This plate closes the front of an overhead picking robot's drive box and carries both drives, each giving up to 280 N m; 100 are needed a year, for a dry hall. Measured from the midpoint between the two output axes, which lie level and 185 mm apart, each gearbox enters from behind with a 90 mm spigot 12 long, a 76 mm nose reaching 19, and eight M5 screws on a 109 mm circle, the first at 22.5°. The 24 mm top and bottom walls meet the rear face with their middles 101 above and 89 below, with M5 threads at 0 and ±174 and 8 mm dowels at ±160; side walls stand at ±181, with M4 screws 10 behind the front face, 52 above and 60 below; a rib takes M6 screws 62 above and 12 below; M8 posts stand at ±141, 84 above; and a 6 mm gauge pin passes at ±174, level, placed within 0.05.

What matters is that the two output axes are parallel and in place, so I mill the plate from 6061-T6 and cut both seats, the gearbox threads, the dowel holes and the gauge holes from the rear in one set-up.

At 20 mm thick it just houses the 19 mm nose. Each seat is 90 mm and 13 deep, so the spigot never bottoms and the flange seats on the rear face. A 7 mm lip with a 78 mm opening remains in front, 1 mm clear of the nose all round.

If both drives push the same way, 560 N m goes into the top wall through dowels 320 mm apart: 1.75 kN each, or 35 MPa in a full 8 mm pin and about 60 in one relieved to a diamond. The dowels are pressed into 7.98 mm holes, 11 deep.

The wall screws' heads sink into 5.5 mm counterbores, which keeps the front flat. The M8 threads go right through. Gearbox threads are 13 mm deep.

CAD program (build123d, mm):

```python
"""Front plate."""

import math
from build123d import *

SHOULDER_X = 92.5
UPPER_HORN = 97
HORN_ANGLE = 60
UPPER_PIN = (UPPER_HORN * math.cos(math.radians(HORN_ANGLE)), UPPER_HORN * math.sin(math.radians(HORN_ANGLE)))
SIDES = (-1, 1)                               # left, right
BOX_HALF = 187
BOX_TOP = 113
BOX_BOTTOM = -101
FRONT_T, WALL_T, SIDE_T = 20, 24, 6
INNER_HALF = BOX_HALF - SIDE_T
TOP_Z, BOTTOM_Z = BOX_TOP - WALL_T / 2, BOX_BOTTOM + WALL_T / 2
FRONT_SCREW_X, FRONT_BORE_D, FRONT_BORE_DEPTH = (-174, 0, 174), 9.5, 5.5
BOX_DOWEL_X, BOX_DOWEL_D, BOX_DOWEL_L = (-160, 160), 8, 20     # they carry the drives' torque into the walls
PRESS, FIT = -0.02, 0.02                      # on a pin's or bearing's size: a hole that grips it, and one that locates it
DOWEL_PRESS_D = BOX_DOWEL_D + PRESS
ZERO_R = 81.5
ZERO_D = 6 + FIT
SIDE_SCREWS_FRONT = [(FRONT_T / 2, 52), (FRONT_T / 2, -60)]
HUB_OPENING = 78                              # in the front lip, round the gearbox's nose
RIB_FRONT_Z = (62, -12)
SPIGOT_D = 90
SPIGOT_L = 12
REDUCER_PCD = 109
PITCH = {3: 0.5, 4: 0.7, 5: 0.8, 6: 1, 8: 1.25, 10: 1.5}
CLEARANCE = {3: 3.4, 4: 4.5, 5: 5.5, 6: 6.6, 8: 9}
TAPPED = {3: 8, 4: 12, 5: 13, 6: 13, 8: 15}   # depth of blind threads
X = Vector(1, 0, 0)
Y = Vector(0, 1, 0)
DOWN = (Align.CENTER, Align.CENTER, Align.MAX)


def at(origin, z_dir, x_dir=None):
    """The place whose z axis points along z_dir."""
    return Location(Plane(origin, x_dir or (Y if abs(Vector(z_dir).X) > 0.9 else X), z_dir))


def ring_of(count, diameter, start=0):
    return [(diameter / 2 * math.cos(a), diameter / 2 * math.sin(a)) for a in (math.radians(start + 360 * k / count) for k in range(count))]


def drilled_depth(d):
    return TAPPED[d] + 3 * PITCH[d]


def blind_holes(places, d, depth):
    """Drilled holes with their points, into the material against each place's z axis."""
    with Locations(*places):
        Cylinder(d / 2, depth, align=DOWN, mode=Mode.SUBTRACT)
        with Locations((0, 0, -depth)):
            Cone(0, d / 2, d / 2 * math.tan(math.radians(20)), align=DOWN, mode=Mode.SUBTRACT)


def tapped_holes(places, d):
    blind_holes(places, d - PITCH[d], drilled_depth(d))
    with Locations(*places):
        Cylinder(d / 2, TAPPED[d], align=DOWN, mode=Mode.SUBTRACT)


def lead_ins(places, d, size=0.5):
    with Locations(*places):
        Cone(d / 2, d / 2 + size, size, align=DOWN, mode=Mode.SUBTRACT)


def dowel_holes(places, d, depth):
    blind_holes(places, d - 0.2, depth + 1)
    with Locations(*places):
        Cylinder(d / 2, depth, align=DOWN, mode=Mode.SUBTRACT)
    lead_ins(places, d, 0.3)


REDUCER_SCREWS = ring_of(8, REDUCER_PCD, 22.5)
POST_AT = [(s * (SHOULDER_X + UPPER_PIN[0]), UPPER_PIN[1]) for s in SIDES]
DOWEL_DEPTH = BOX_DOWEL_L / 2 + 1
ZERO_X = [s * (SHOULDER_X + ZERO_R) for s in SIDES]

with BuildPart() as plate:
    with Locations((0, FRONT_T / 2, (BOX_TOP + BOX_BOTTOM) / 2)):
        Box(2 * INNER_HALF, FRONT_T, BOX_TOP - BOX_BOTTOM)
    seats = [at((s * SHOULDER_X, FRONT_T, 0), Y) for s in SIDES]
    with Locations(*seats):
        CounterBoreHole(HUB_OPENING / 2, SPIGOT_D / 2, SPIGOT_L + 1)
    lead_ins(seats, SPIGOT_D)
    tapped_holes([at((s * SHOULDER_X + x, FRONT_T, z), Y) for s in SIDES for x, z in REDUCER_SCREWS], 5)
    tapped_holes([at((0, FRONT_T, z), Y) for z in RIB_FRONT_Z], 6)
    dowel_holes([at((x, FRONT_T, z), Y) for x in BOX_DOWEL_X for z in (TOP_Z, BOTTOM_Z)], DOWEL_PRESS_D, DOWEL_DEPTH)
    with Locations(*[at((x, 0, z), -Y) for x in FRONT_SCREW_X for z in (TOP_Z, BOTTOM_Z)]):
        CounterBoreHole(CLEARANCE[5] / 2, FRONT_BORE_D / 2, FRONT_BORE_DEPTH)
    with Locations(*[at((x, 0, z), -Y) for x, z in POST_AT]):
        Hole(8 / 2)
    gauges = [at((x, FRONT_T, 0), Y) for x in ZERO_X]
    with Locations(*gauges):
        Hole(ZERO_D / 2)
    lead_ins(gauges, ZERO_D, 0.3)
    tapped_holes([at((s * INNER_HALF, y, z), X * s) for s in SIDES for y, z in SIDE_SCREWS_FRONT], 4)

result = plate.part
```
